- Purpose: join a motor's four winding ends to its six-way plug connector. x runs out from the motor's axis, y across; heights from the stack's rear face.
- Connector, below the board: 14.6 mm wide, top at 5.3. Six 0.5 mm square solder tails at x = 21.05, 2.0 mm apart, from y = 5 (way 1) to -5 (way 6), reaching up to 6.9.
- Windings: four pairs of 0.44 mm enamelled wire rise from the inner side and belong to ways 1, 3, 4 and 6. A pair needs 1.2 mm however it lies.
- Supports at height 5.3: two 1.2 mm pegs at x = 19.2, y = ±3, and two posts at x = 16.35, y = ±6.77.
- Cap: opening 16 mm wide, roof at 6.5, ending at x = 25. A recess in the roof, 13.4 mm wide and reaching out to x = 23, goes up to 7.3 to clear tails, leads and solder.
- Each path carries 1.7 A, at up to 24 V and 80 °C.
- Make 300,000 a year.

Between the supports at 5.3 mm and the roof at 6.5 mm there is 1.2 mm. A 0.8 mm FR4 board leaves 0.4 mm free. Under the recess 1.2 mm is free, so the tails, which stand 0.8 mm above the board, clear the cap by 0.4 mm. The board measures 8.8 × 14.6 mm: as wide as the connector, far enough in to rest on both posts, and ending with the roof at x = 25.

The winding ends are laid in from the side rather than threaded. Four open slots, 1.2 mm wide and deep, line up with ways 1, 3, 4 and 6, so each lead reaches its own land and none crosses another. Their mouths are rounded to 0.35 mm to spare the enamel.

Holes of 0.9 mm take the square tails, which are 0.71 mm across their corners. Holes of 1.4 mm pass the pegs. The boards are etched, drilled and routed in panels, and short tracks join the tails to the lands.

CAD program (CadQuery, mm):

```python
"""Terminal board. z = 0 is its underside, which lies at height 5.3 in the motor."""

import cadquery as cq

LEDGE_X = 25
WIRE_ROOM = 1.2  # takes the pair of wires however it lies
SOCKET_X = 27.3
SOCKET_W = 14.6
PINS = 6
PIN_PITCH = 2
NETS = {1: "A1", 3: "B1", 4: "A2", 6: "B2"}  # the ways of the usual motor lead; they follow the poles, so no two leads cross
TAIL_X = SOCKET_X - 6.25
PEG_X = 19.2
PEG_SPAN = 6
BOARD_X = 16.2
BOARD_T = 0.8
BOARD_R = 0.5
PIN_HOLE, PEG_HOLE, WIRE_SLOT_L, WIRE_SLOT_R = 0.9, 1.4, 1.2, 0.35
PIN_YS = [((PINS - 1) / 2 - i) * PIN_PITCH for i in range(PINS)]  # from way 1 at y = 5 to way 6 at y = -5
LAND_YS = [PIN_YS[way - 1] for way in NETS]


def pair(x, span):
    return [(x, span / 2), (x, -span / 2)]


# open slots into which the winding's ends are laid
slots = (
    cq.Workplane("XY")
    .pushPoints([(BOARD_X, y) for y in LAND_YS])
    .slot2D(2 * WIRE_SLOT_L, WIRE_ROOM)
    .extrude(BOARD_T)
)

board = (
    cq.Workplane("XY", origin=(BOARD_X, 0, 0))
    .box(LEDGE_X - BOARD_X, SOCKET_W, BOARD_T, centered=(False, True, False))
    .edges("|Z")
    .fillet(BOARD_R)
    .cut(slots)
)
board = (
    board.edges("|Z")
    .filter(lambda e: abs(e.Center().x - BOARD_X) < 0.01 and abs(e.Center().y) < SOCKET_W / 2 - BOARD_R - 0.01)
    .fillet(WIRE_SLOT_R)  # round mouths spare the enamel
)
board = (
    board.copyWorkplane(cq.Workplane("XY", origin=(0, 0, BOARD_T)))
    .pushPoints([(TAIL_X, y) for y in PIN_YS])
    .hole(PIN_HOLE)
    .pushPoints(pair(PEG_X, PEG_SPAN))
    .hole(PEG_HOLE)
)

result = board
```
